Something thin has to close the underside of an upholstered stool seat. It hides the raw edge of the vinyl cover, which is pulled under the board and ends 111 mm from the centre.

The board is 268 mm across with a 3 mm rounded lower rim, so its flat face is 262 mm wide. Eight air holes, 20 mm across and 85 mm from the centre, let the foam breathe and must not be sealed. In the middle an 80 mm square steel plate with 10 mm corners is screwed on afterwards, and has to sit directly on the wood.

The piece carries no load apart from a little rubbing in the bag. It should look tidy beside black vinyl. We use 20,000 a year.

Black spunbond polypropylene, a non-woven cloth 0.5 mm thick, lets air through, so the vents can lie behind it and need no holes of their own. A film would seal them, and a woven fabric would fray at its cut edges as they rub in the bag.

The disc is 262 mm across, the full flat width of the board. It covers the vinyl's cut edge by 20 mm and stops before the rounded rim, where it would show.

In the middle is a square window with rounded corners, 2 mm larger than the plate on every side: 84 mm square with 12 mm corners. Cloth stapled on by hand can easily lie a millimetre off, and with a play of only 0.2 mm the plate would then pinch 0.8 mm of its edge. With 2 mm the plate clamps on wood and not on cloth, which would creep and let the screws loosen. The price is a narrow line of bare board round the plate, on the underside of the seat.

One stroke of a steel-rule die cuts outline and window together.

The part in CadQuery (millimetres):

```python
"""Bottom cloth. Hides the vinyl cover's cut edge; the window lets the plate bear on the board itself."""

import cadquery as cq

SEAT_D = 270
VINYL_T, CLOTH_T = 1, 0.5
BOARD_D = SEAT_D - 2 * VINYL_T
BOARD_EDGE = 3
CLOTH_D, CLOTH_PLAY = BOARD_D - 2 * BOARD_EDGE, 2  # the play lies round the plate, for cloth stapled on by hand
PLATE_W = 80
PLATE_CORNER = 10

window = (
    cq.Workplane("XY")
    .rect(PLATE_W + 2 * CLOTH_PLAY, PLATE_W + 2 * CLOTH_PLAY)
    .extrude(CLOTH_T)
    .edges("|Z")
    .fillet(PLATE_CORNER + CLOTH_PLAY)
)

cloth = cq.Workplane("XY").circle(CLOTH_D / 2).extrude(CLOTH_T).cut(window)

result = cloth
```
